This part hangs a gearmotor under the deck of a small indoor robot, with a wheel directly on the motor's shaft. The datum is the axle at the gearbox face, with outward toward the wheel.

- Gearbox: 25 mm diameter, lying inward of the face. It has a 7 mm boss, 2.5 high, and two M3 threads 17 apart on a horizontal line.
- Deck: underside 18 above the axle, with M3 clearance holes 8 and 23 inward, 8 to each side. Nuts 2.4 high go on from below.
- A lower deck lies 17 below the axle.
- The wheel's coupling begins 3.5 outward at 10 mm diameter and widens to 14 mm at 5 outward. Screw heads on the gearbox face are 1.65 high.
- Load: 24.5 N upward, 31 outward; 0.36 N m about the axle.
- 4,000 a year.

An angle does the job: a foot under the deck and a leg across the gearbox face. It is laser cut from 2 mm S235, bent once and powder coated.

The 2 mm leg puts the face screws' heads at 3.65 mm, clear of the coupling's wide part at 5. The foot's underside is 16 mm above the axle and the gearbox reaches 12.5, so the 2.4 mm nuts fit in the 3.5 mm between.

The foot is 27 mm wide and reaches 28 mm inward. Its weakest section runs through the first two holes: 24.5 x 39 / 13.5 = 71 MPa, against 235 at yield. The leg is weaker still across its boss and screw holes, which leave 12.6 mm of its width: 24.5 x 31 / 8.4 = 90 MPa, which also holds. The foot's first two holes end more than 4 mm from the 2 mm inside bend, so bending doesn't pull them oval.

The leg ends in a half round of 13.5 mm radius about the axle, 3.5 mm above the lower deck. The boss hole is 7.6 mm, so that it still clears after coating.

CAD program (CadQuery, mm):

```python
"""Motor bracket. Its origin is on the axle at the gearbox face; +X is outward."""

import cadquery as cq

AXLE_DROP = 18  # from the deck's underside to the axle
MOTOR_FACE_R = 150.5  # from the robot's centre to the gearbox face
M3_CLEAR = 3.4
CORNER_ROUND = 4
BRACKET_HOLE_R, BRACKET_HOLE_SIDE = (127.5, 142.5), 8
BRACKET_T, BRACKET_W = 2, 27
BRACKET_BEND_R = 2
BRACKET_FOOT_L = 28  # from the gearbox face inward
BOSS_HOLE_D = 7.6  # clears the gearbox's boss after coating
FACE_HOLE_PITCH = 17

under = AXLE_DROP - BRACKET_T
bracket = (
    cq.Workplane("XZ")
    .moveTo(0, 0)
    .lineTo(BRACKET_T, 0)
    .lineTo(BRACKET_T, under - BRACKET_BEND_R)
    .tangentArcPoint((-BRACKET_BEND_R, AXLE_DROP), relative=False)
    .lineTo(-BRACKET_FOOT_L, AXLE_DROP)
    .lineTo(-BRACKET_FOOT_L, under)
    .lineTo(-BRACKET_BEND_R, under)
    .tangentArcPoint((0, under - BRACKET_BEND_R), relative=False)
    .close()
    .extrude(BRACKET_W / 2, both=True)
    .edges("|Z").edges("<X").fillet(CORNER_ROUND)
)
bracket = bracket.union(cq.Workplane("YZ").circle(BRACKET_W / 2).extrude(BRACKET_T))

face_holes = (
    cq.Workplane("YZ")
    .circle(BOSS_HOLE_D / 2)
    .pushPoints([(-FACE_HOLE_PITCH / 2, 0), (FACE_HOLE_PITCH / 2, 0)])
    .circle(M3_CLEAR / 2)
    .extrude(BRACKET_T)
)
bracket = bracket.cut(face_holes)

bracket = (
    bracket.copyWorkplane(cq.Workplane("XY", origin=(0, 0, AXLE_DROP)))
    .pushPoints([(r - MOTOR_FACE_R, y) for r in BRACKET_HOLE_R for y in (-BRACKET_HOLE_SIDE, BRACKET_HOLE_SIDE)])
    .hole(M3_CLEAR, BRACKET_T)
)

result = bracket
```
